60,000 a year of this panel go over the middle joints of the three long fingers in an air-driven training glove. From the centre of the frame behind the joint, measured toward the fingertip, the joint lies at 17.5 mm, 10.5 mm under the cloth's top face, and bends 90°. The next plastic frame is centred at 35 mm and is riveted through two collars of 3 mm, 5.8 mm either side of the middle. Neighbouring panels butt against this one at 6 mm and at 41 mm. A band underneath is sewn to its side edges from 13 to 35 mm, 8 mm below its top face, and the finger's pocket from there on, along a seam that rises 7° toward the tip. Behind the band the edges are bare, and climb to meet the neighbour's at 6 mm, 4 mm below the top face. The finger is 23 mm wide over the cloth. The bending force is small, so the panel must resist as little as possible, and the sewers can't gather cloth.

At 90° the cloth over the joint has to grow by about 10.5 x 1.57 = 16.5 mm in a panel only 35 mm long. Plain cloth would take too much of the drive, so I choose 2 mm neoprene foam faced with stretch jersey, cut with its stretch along the finger, and then slot the top nearly from side to side where it bends.

Two slots, 3 mm wide and 14.8 mm long across the finger, stand 6 mm either side of the joint. The flat top is 15 mm wide, so they leave just the folded sides to stretch. The sides turn down 90° over an inner radius of 2 mm to meet the pocket and band.

Two 3 mm holes at 35 mm let the rivet collars through. Outline, slots and holes come off one steel-rule die, so they keep their places and nothing is marked out by hand.

CAD program (build123d, mm):

```python
"""Finger back. X runs toward the fingertip from the centre of the frame behind the joint; Z = 0 is the cloth's underside.

A clip is a frame, and the stall is the pocket. CLIP_FOOT, SEAM_Z and EDGE_Z count from the axis of the air bellows over the joint, 9.5 mm above the cloth's top face.
"""

from math import cos, radians, sin, tan
from build123d import *

FOLDS = 12
PACKED = FOLD_PITCH, CREST_D, ROOT_D, FOLD_R = 1.5, 17, 10, 0.35  # under suction
BELLOWS_L = FOLDS * FOLD_PITCH
CLIP_L = 17
CLIP_FOOT = -9.5
STUD_Y = 5.8
COLLAR_D = 3
LINK = CLIP_L + BELLOWS_L
CLOTH = 2
STALL_W = 23
SHOULDER_R = 2
SEAM_Z, SEAM_RISE, EDGE_Z = -17.5, 7, -13.5
BAND_MOUTH = 13
BACK_SEAM = 2 * COLLAR_D  # from a middle clip's studs to the seam between two panels
EASE_W, EASE_L, EASE_PITCH = 3, 14.8, 12  # two slots under each bellows open as the joint bends, in place of cloth that gathers


def prism(outline, y0=-60, y1=60):
    """A side view (x, z), drawn out across."""
    return Solid.extrude(Face(Wire.make_polygon([(x, y0, z) for x, z in outline])), (0, y1 - y0, 0))


def fold_line(sides, thickness):
    """The underside of a cloth seen along its folds (X). From the origin toward -Y and +Y: lengths, or (inner radius, angle) of a roll."""
    runs = []
    for side, steps in zip((-1, 1), sides):
        at, heading, edges = Vector(), 0, []
        for step in steps:
            length, turn = (step, 0) if not isinstance(step, tuple) else ((step[0] + thickness * (step[1] > 0)) * radians(abs(step[1])), radians(step[1]))
            ends = []
            for part in (0.5, 1):
                chord = 2 * length / turn * sin(turn * part / 2) if turn else length * part
                ends.append(at + Vector(0, side * cos(heading + turn * part / 2), sin(heading + turn * part / 2)) * chord)
            edges.append(Edge.make_three_point_arc(at, *ends) if turn else Edge.make_line(at, ends[1]))
            at, heading = ends[1], heading + turn
        runs.append(edges)
    return Wire(runs[0][::-1] + runs[1])


def cloth(sides, keep, thickness=CLOTH):
    """Die-cut cloth, rolled along X: what lies inside keep, with edges square to its face."""
    sheet = Shell.extrude(fold_line(sides, thickness).moved(Pos(-150, 0, 0)), (300, 0, 0)).clean()
    side = sheet.faces().sort_by_distance((0, 0, 0))[0].normal_at(Vector()).Z
    return Solid.thicken(Shell(sheet.intersect(keep).faces()), thickness * side).clean()


LINING = Pos(0, 0, CLIP_FOOT - CLOTH)
ON_STALL = (BACK_SEAM, SEAM_Z + BACK_SEAM * tan(radians(SEAM_RISE)))  # where the last seam between two panels meets the stall


def back_folds(width, angles=(90, 90)):
    return [[width / 2 - CLOTH - SHOULDER_R, (SHOULDER_R, -angle), 50] for angle in angles]


def punched(joint, *clips):
    """What the die takes out of a back: the slots over its joint, and two holes for each clip plate's collars."""
    with BuildPart(mode=Mode.PRIVATE) as punches:
        with BuildSketch():
            with Locations(*[(joint + side * EASE_PITCH / 2, 0) for side in (-1, 1)]):
                SlotOverall(EASE_L, EASE_W, rotation=90)
            with Locations(*[(x, side * STUD_Y) for x in clips for side in (-1, 1)]):
                Circle(COLLAR_D / 2)
        extrude(amount=CLOTH, both=True)
    return punches.part


outline = [(BACK_SEAM, 0), (BACK_SEAM, EDGE_Z), (BAND_MOUTH, SEAM_Z), (LINK, SEAM_Z), (LINK + BACK_SEAM, ON_STALL[1]), (LINK + BACK_SEAM, 0)]
with BuildPart() as back:
    add(cloth(back_folds(STALL_W), LINING.inverse() * prism(outline) - punched(LINK / 2, LINK)))

result = back.part
```
